Two SPZ V-belts drive the weapon disc of a combat robot through this pulley, from a motor pulley of 106 mm pitch diameter turning at 4,030 rpm; the disc must turn at 3,500 rpm. The pulley fits a 90 mm hub barrel between a flange and a clamping nut 35 mm apart, and the belts run 13 and 25 mm above the flange. Three 6 mm pins stand 6 mm out of the flange on a 110 mm circle. Peak drive is 44 N·m, the belts slip at 80 N·m when a hit stops the disc, and each of the four strands pulls 330 N. One pulley a year is enough.

The speeds set the size: 106 × 4,030 / 3,500 gives a pitch diameter of 122 mm, and the rim is 126 mm. Two 38° grooves, 9.7 mm wide and 11 mm deep, leave 7 mm of metal over the 90 mm bore.

The nut clamps the pulley over its full 35 mm height, and the pins make sure it cannot turn on the hub. At 80 N·m each pin pushes with 80 / (3 × 0.055) = 485 N, only about 15 MPa on the hole, so aluminium 7075 is enough and keeps the rotor light.

The pin holes are 6.2 mm wide, so that the bore alone centres the pulley. They are 6.5 mm deep, which clears the pins' ends and still leaves 3 mm below the lower groove, or 2.4 mm over the cone that the drill's point leaves. The body is turned from tube and parted off, and the holes are drilled afterwards.

The model, in OpenSCAD:

```openscad
// Disc pulley.

$fn = 192;
eps = 0.01;

EDGE = 0.6;  // chamfer of turned edges and lead-ins

function polar(r, angle) = [r * cos(angle), r * sin(angle)];
function ring_of(pcd, count, start = 0) =
    [for (k = [0 : count - 1]) polar(pcd / 2, start + 360 * k / count)];

DISC_Z = 55;
DISC_T = 35;
FLANGE_T = 15;
BARREL_D = 90;
PULLEY_Z = DISC_Z + DISC_T + FLANGE_T;
PULLEY_H = 35;
DRIVE_PINS = ring_of(110, 3, 26.5);  // shut in between hub and pulley
PIN_D = 6;
PIN_L = 14;
PIN_SEAT = 8;
PIN_PLAY = 0.2;
PIN_HOLE_DEPTH = PIN_L - PIN_SEAT + 0.5;
BELT_Z = [118, 130];
SPZ_W = 9.7;
SPZ_GROOVE = 11;
GROOVE_ANGLE = 38;
DISC_PULLEY_D = 126;

// Flat-bottomed holes that open at z = 0, on the flange.
module sunk(points, d, depth) {
    for (p = points)
        translate([p[0], p[1], -eps])
            cylinder(d = d, h = depth + eps);
}

// Half section of a turned ring, with every corner chamfered.
module half_section(outside_d, bore_d, h, edge = EDGE) {
    ro = outside_d / 2;
    ri = bore_d / 2;
    polygon([
        [ri + edge, 0], [ro - edge, 0],
        [ro, edge], [ro, h - edge],
        [ro - edge, h], [ri + edge, h],
        [ri, h - edge], [ri, edge]
    ]);
}

function groove_half_width(width, depth, angle = GROOVE_ANGLE) =
    width / 2 - depth * tan(angle / 2);

// Sections of V-grooves under a rim of diameter d.
module vee(d, width, depth, middles, angle = GROOVE_ANGLE) {
    low = groove_half_width(width, depth, angle);
    for (z = middles)
        translate([d / 2, z])
            polygon([
                [-depth, -low], [0, -width / 2], [eps, -width / 2],
                [eps, width / 2], [0, width / 2], [-depth, low]
            ]);
}

module pulley() {
    difference() {
        rotate_extrude()
            difference() {
                half_section(DISC_PULLEY_D, BARREL_D, PULLEY_H);
                vee(DISC_PULLEY_D, SPZ_W, SPZ_GROOVE, [for (z = BELT_Z) z - PULLEY_Z]);
            }
        sunk(DRIVE_PINS, PIN_D + PIN_PLAY, PIN_HOLE_DEPTH);
    }
}

pulley();
```
